Rear half of a gripper hand's frame; 400 a year, light, exposed to sweat. Positions (x, z) in mm are from the wrist axis and the deck, seen from the front; depth runs forward from the base's two lugs.

1. Lugs: M2.5 screws at (-15.1, 2.7) and (14.3, 2.7).
2. Pivot shafts, 4.93 across, each drawn up by an M2.5 screw: fingers (16, 45.3), ending at depth 1.2; thumb (-17.4, 45.3), depth 9.2. Forcing the hand open spreads them with 1.3 and 0.7 kN.
3. Pinion bush, 4.5 × 3: (0.05, 27.7), 500 N.
4. Drive, 21.8 across: (0, 13.3), four M1.6 screws on a 25.6 circle, from 45°, 0.3 float.
5. A sector turns about the finger shaft: its rim, radii 18.3 to 21.5, beyond depth 3.5, and its web beyond 8.6. A finger turns with it at depth 5.1 to 8.6; its heel sweeps a radius of 7.2. Stop its lugs at these angles clockwise from +x: opening, 137° (radii 8.6 to 14.4, depth 6.8 to 8.6, 10 N m); overrun, 122° (radii 14.9 to 19.3, depth 3.5 to 8.6).

The two shafts end 8 mm apart in depth, so the thumb's arm has to be cranked. Bent sheet would be cheaper, but 7075-T6 cracks at a 3 mm bend in 2.5 mm thickness, and the stops would be extra pieces. The plate is therefore milled from the solid, 10.5 mm deep over all, and anodised.

It is 2.5 mm thick, and up to 5.4 mm in the crank. The crank's inner face slopes at 38° and its outer face at 63°, with 3 mm inner radii. The notch between the arms, which the grip spreads, has a 10 mm radius. The hollow for the sector's rim cuts into the crank there: if the two faces rose side by side, 2.5 mm apart, then on the thumb's side 4 mm of the notch's edge would be under 1 mm thick and run out to nothing, in the very edge that the spreading pulls. The outer face therefore stays flat, at depth 0, for 4.7 mm further up the arm, and then rises more steeply. That keeps 2.5 mm under the hollow, and adds 1.1 g.

The stops grow out of the plate. A block 3.8 mm high, with a 1 mm fillet round its foot, meets the overrun lug. On top of it the opening stop rises to 5.6 mm. The opening blow is 10 N m / 11.5 mm = 870 N, and the block below stiffens the stop's foot.

The drive's hole is 22.1 mm, which gives the 0.3 float. The shaft seats are 1.3 mm deep.

The model, in FreeCAD:

```python
"""Rear plate. Milled from the solid, crank and all; z = 0 is the outer face, and z is the brief's depth.
x is the brief's x; y is its z, but counts from 21 mm below the deck."""

import FreeCAD as App
import Part
from FreeCAD import Vector
from math import acos, atan2, cos, degrees, dist, radians, sin, tan


def polar(radius, angle, about=(0, 0)):
    return (about[0] + radius * cos(radians(angle)), about[1] + radius * sin(radians(angle)))


def heading(start, end):
    return degrees(atan2(end[1] - start[1], end[0] - start[0]))


def apex(a, from_a, b, from_b):
    """The point at these distances from a and b, on the right of the way from a to b."""
    span = dist(a, b)
    return polar(from_a, heading(a, b) - degrees(acos((from_a**2 + span**2 - from_b**2) / (2 * from_a * span))), a)


def tangent(point, centre, radius, side):
    """Where a line from the point touches the circle: side 1 or -1."""
    return polar(radius, heading(centre, point) + side * degrees(acos(radius / dist(point, centre))), centre)


FINE = 0.15  # lead-in of the pinion bush's hole
M1_6 = 1.6
M2 = 2
M2_5 = 2.5
CLEAR = {M1_6: 1.8, M2: 2.2, M2_5: 2.7}
MOUTH = 0.4  # by this much the mouth of a tapped hole is wider than its thread
DECK_Z = 21
PLATE_T = 2.5
REAR_Y = 8
REAR_LEFT, REAR_RIGHT = -17.8, 16.8
FOOT_SCREWS = [(-15.1, 23.7), (14.3, 23.7)]
SPARE_HOLE = (-11.2, 22.9)
FINGER_AXIS, THUMB_AXIS = (16, 66.3), (-17.4, 66.3)
OPEN = 40
DIGIT_T = 3.5
FINGER_Y = -15.3
FRONT_SPACER_T, MIDDLE_SPACER_T, SECTOR_T = 7, 3.7, 3
MIDDLE_Y = FINGER_Y + DIGIT_T + FRONT_SPACER_T
SECTOR_Y = MIDDLE_Y + MIDDLE_SPACER_T
REAR_FINGER_Y = SECTOR_Y + SECTOR_T
SHAFT_SEAT_D = 4.95
SHAFT_SEAT = 1.3
EAR_R = 4.2
REAR_KINK_Z, EAR_ROOT_R = 41, 8
VEE_R, VEE_IN = 10, 1.5  # between the rear plate's arms, which the grip prises apart
JOG, JOG_ANGLE, JOG_R = 8, 38, 3  # the rear plate's thumb arm is cranked forward
JOG_START, JOG_SLANT = (REAR_LEFT, 38.4), 45
OUTER_CORNER = 8  # the outer face's first bend, up the arm from the start of the crank: late, to keep the plate's thickness under the scoop
JOG_SLOPE = (JOG - (2 * JOG_R + PLATE_T) * (1 - cos(radians(JOG_ANGLE)))) / sin(radians(JOG_ANGLE))
JOG_RUN = (2 * JOG_R + PLATE_T) * sin(radians(JOG_ANGLE)) + JOG_SLOPE * cos(radians(JOG_ANGLE))
ARM_W = dist(JOG_START, THUMB_AXIS) * cos(radians(heading(JOG_START, THUMB_AXIS) - JOG_SLANT)) + EAR_R
SECTOR, LONG_PINION = (0.5, 85, -0.6, 25), (0.5, 10, 0.6, 25)  # the shift keeps the load off the tight curve at the foot of the pinion's flanks
WHEEL, DRIVE_PINION = (0.4, 60, -0.4, 25), (0.4, 12, 0.4, 25)


def centres(a, b):
    return a[0] * (a[1] + b[1]) / 2


def tip_radius(gear):
    return gear[0] * (gear[1] / 2 + 1 + gear[2])


DRIVE_AXIS = (0, 34.3)
PINION_AXIS = apex(FINGER_AXIS, centres(SECTOR, LONG_PINION), DRIVE_AXIS, centres(WHEEL, DRIVE_PINION))
SECTOR_FIRST_GAP = -32  # counted in pitches from the tooth on +x
SECTOR_FROM = (SECTOR_FIRST_GAP - 0.5) * 360 / SECTOR[1]
RIM_R = 18.3
RIM_REAR = 1.8
RIM_FILLET = 0.5  # at the foot of the rim, the lugs and the open stop, against cracks
SCOOP_R = tip_radius(SECTOR) - 1.5  # so far from the finger shaft the rear plate stays flat, for the rim to pass; then it rises with the crank's radius
OVERRUN = -4  # the fingers stop here if the tips are pushed past each other; the teeth mesh down to -7
OVERRUN_LUG, OPEN_LUG = ((14.9, RIM_R + 1), (SECTOR_FROM - 5, -126)), ((8.6, 14.4), (-97, -88))
OPEN_STOP = (-165, OPEN_LUG[1][0] - OPEN)  # its angles
BLOCK_RADII, BLOCK_SIDE, BLOCK_FILLET = (8, RIM_R - 0.7), -4.4, 1  # its side: from the finger shaft
OPEN_STOP_H = REAR_Y - REAR_FINGER_Y - RIM_FILLET
BLOCK_H = OPEN_STOP_H - RIM_REAR
STOP_FILLET, STOP_CORNER = 1.55, 0.6  # inside and outside corners
GEAR_BUSH_D = 4.5
HOUSING_D = 21.8
DRIVE_FLOAT = 0.3  # in the rear plate and round its screws, so that the front plate can centre the drive
DRIVE_SEAT = HOUSING_D + DRIVE_FLOAT
FLANGE_PCD = 25.6


def outline(*pieces):
    """A face in XY. Each piece is a corner [point] or an arc [start, middle, end]; straight lines join them."""
    edges = []
    for piece, following in zip(pieces, pieces[1:] + pieces[:1]):
        points = [Vector(*point, 0) for point in piece]
        if len(points) == 3:
            edges.append(Part.Arc(*points).toShape())
        edges.append(Part.LineSegment(points[-1], Vector(*following[0], 0)).toShape())
    return Part.Face(Part.Wire(edges))


def rounding(before, corner, after, radius):
    """The arc that rounds a corner between two straight lines."""
    first, last = heading(corner, before), heading(corner, after)
    half = ((last - first + 180) % 360 - 180) / 2
    run = radius / tan(radians(abs(half)))
    rise = radius / sin(radians(abs(half))) - radius
    return [polar(run, first, corner), polar(rise, first + half, corner), polar(run, last, corner)]


def rounded_outline(corners):
    """A face of corners (x, y, radius)."""
    pieces = []
    for before, corner, after in zip(corners[-1:] + corners[:-1], corners, corners[1:] + corners[:1]):
        if corner[2]:
            pieces.append(rounding(before[:2], corner[:2], after[:2], corner[2]))
        else:
            pieces.append([corner[:2]])
    return outline(*pieces)


def wedge(start, end, radius):
    """What lies between two directions, as far as this radius at least."""
    return outline([(0, 0)], *[[polar(2 * radius, angle)] for angle in (start, (start + end) / 2, end)])


def upright_edges(solid, *corners):
    """The solid's upright edges at these corners (x, y)."""
    return [e for e in solid.Edges
            if any(dist((e.CenterOfMass.x, e.CenterOfMass.y), corner) < 1e-3 for corner in corners)]


def on_arm(along, across):
    """A point of the rear plate, measured from the start of the crank: up the arm, and along the bends."""
    return polar(across, JOG_SLANT, polar(along, JOG_SLANT + 90, JOG_START))


def rear_plate_outline():
    kink, vee, ear_root = (REAR_RIGHT, REAR_KINK_Z), on_arm(0, ARM_W - VEE_IN), on_arm(JOG_RUN, JOG_RUN)
    right = [tangent(kink, FINGER_AXIS, EAR_R, 1), polar(EAR_R, 60, FINGER_AXIS), tangent(vee, FINGER_AXIS, EAR_R, -1)]
    left = [tangent(vee, THUMB_AXIS, EAR_R, 1), polar(EAR_R, JOG_SLANT + 90, THUMB_AXIS), tangent(ear_root, THUMB_AXIS, EAR_R, -1)]
    foot_left, foot_right = (REAR_LEFT, DECK_Z), (REAR_RIGHT, DECK_Z)
    return outline(
        rounding(left[2], ear_root, foot_left, EAR_ROOT_R),
        [foot_left],
        [foot_right],
        [kink],
        right,
        rounding(right[2], vee, left[0], VEE_R),
        left,
    )


def crank_profile():
    """The plate seen along its bends: x runs up the arm from the start of the crank, y from the outer face."""
    near, far = [r * tan(radians(JOG_ANGLE / 2)) for r in (JOG_R, JOG_R + PLATE_T)]
    end = 2 * ARM_W
    outer = [(-end, 0, 0), (OUTER_CORNER, 0, JOG_R + PLATE_T), (JOG_RUN - near, JOG, JOG_R), (end, JOG, 0)]
    inner = [(end, JOG + PLATE_T, 0), (JOG_RUN - far, JOG + PLATE_T, JOG_R + PLATE_T), (near, PLATE_T, JOG_R), (-end, PLATE_T, 0)]
    return rounded_outline(outer + inner)


DRIVE_SCREW_SPOTS = [polar(FLANGE_PCD / 2, 45 + 90 * n, DRIVE_AXIS) for n in range(4)]


def stop_block():
    """The block that stiffens the rear plate under the open stop; the overrun's lug meets the step in its outer side"""
    step = OVERRUN_LUG[1][1] - OVERRUN

    def arc(radius, start, end):
        return [polar(radius, angle, FINGER_AXIS) for angle in (start, (start + end) / 2, end)]

    side_in, side_out = [-degrees(acos(BLOCK_SIDE / r)) for r in BLOCK_RADII]
    stop = arc(OPEN_LUG[0][1], OPEN_STOP[0], step)
    outside = arc(BLOCK_RADII[1], step, side_out)
    inside = arc(BLOCK_RADII[0], side_in, OPEN_STOP[0])
    block = outline(stop, outside, inside).translated(Vector(0, 0, PLATE_T)).extrude(Vector(0, 0, OPEN_STOP_H))
    block = block.makeFillet(STOP_CORNER, upright_edges(block, outside[0]))
    return block.makeFillet(STOP_FILLET, upright_edges(block, stop[2], outside[2], inside[0]))


def bore(spot, diameter, floor=-1):
    """A cutter from this floor up, clear of the top."""
    return Part.makeCylinder(diameter / 2, JOG + PLATE_T + 1 - floor, Vector(*spot, floor))


def countersink(spot, diameter):
    """A 90 degree cutter, this wide at the plate's inner face."""
    return Part.makeCone(0, diameter / 2, diameter / 2, Vector(*spot, PLATE_T - diameter / 2))


# The cranked plate
profile = crank_profile()
profile.Placement = App.Placement(
    Vector(*JOG_START, 0),
    App.Rotation(Vector(0, 0, 1), JOG_SLANT + 90) * App.Rotation(Vector(1, 0, 0), 90),
)
across = Vector(*polar(3 * ARM_W, JOG_SLANT), 0)
plate = profile.translated(across * -1).extrude(across * 2)

scoop = Part.makeCylinder(SCOOP_R + JOG_R, JOG, Vector(*FINGER_AXIS, PLATE_T))
scoop = scoop.makeFillet(JOG_R, [e for e in scoop.Edges if e.BoundBox.ZMax < PLATE_T + 0.1])
plate = plate.cut(scoop).removeSplitter()

# The block and the open stop
plate = plate.fuse(stop_block()).removeSplitter()
block_foot = [e for e in plate.Edges
              if all(abs(v.Z - PLATE_T) < 1e-5 and dist((v.X, v.Y), FINGER_AXIS) < RIM_R for v in e.Vertexes)]
plate = plate.makeFillet(BLOCK_FILLET, block_foot)

# leaves the open stop standing
step = wedge(OPEN_STOP[1], -90, RIM_R).translated(Vector(*FINGER_AXIS, PLATE_T + BLOCK_H)).extrude(Vector(0, 0, JOG))
stop_foot = Vector(*polar(RIM_R, OPEN_STOP[1], FINGER_AXIS), PLATE_T + BLOCK_H)
step = step.makeFillet(RIM_FILLET, [e for e in step.Edges if e.CenterOfMass.distanceToPoint(stop_foot) < 1e-3])
plate = plate.cut(step)

plate = plate.common(rear_plate_outline().extrude(Vector(0, 0, JOG + PLATE_T))).removeSplitter()

# Holes
holes = []
for spot, top in ((FINGER_AXIS, PLATE_T), (THUMB_AXIS, PLATE_T + JOG)):
    holes += [bore(spot, CLEAR[M2_5]), bore(spot, SHAFT_SEAT_D, top - SHAFT_SEAT)]
holes += [bore(PINION_AXIS, GEAR_BUSH_D), countersink(PINION_AXIS, GEAR_BUSH_D + 2 * FINE)]
holes.append(bore(DRIVE_AXIS, DRIVE_SEAT))
for spot in DRIVE_SCREW_SPOTS:
    holes.append(bore(spot, M1_6))
for spot in (*FOOT_SCREWS, SPARE_HOLE):
    holes += [bore(spot, M2_5), countersink(spot, M2_5 + MOUTH)]

result = plate.cut(holes).removeSplitter()
Part.show(result)
```
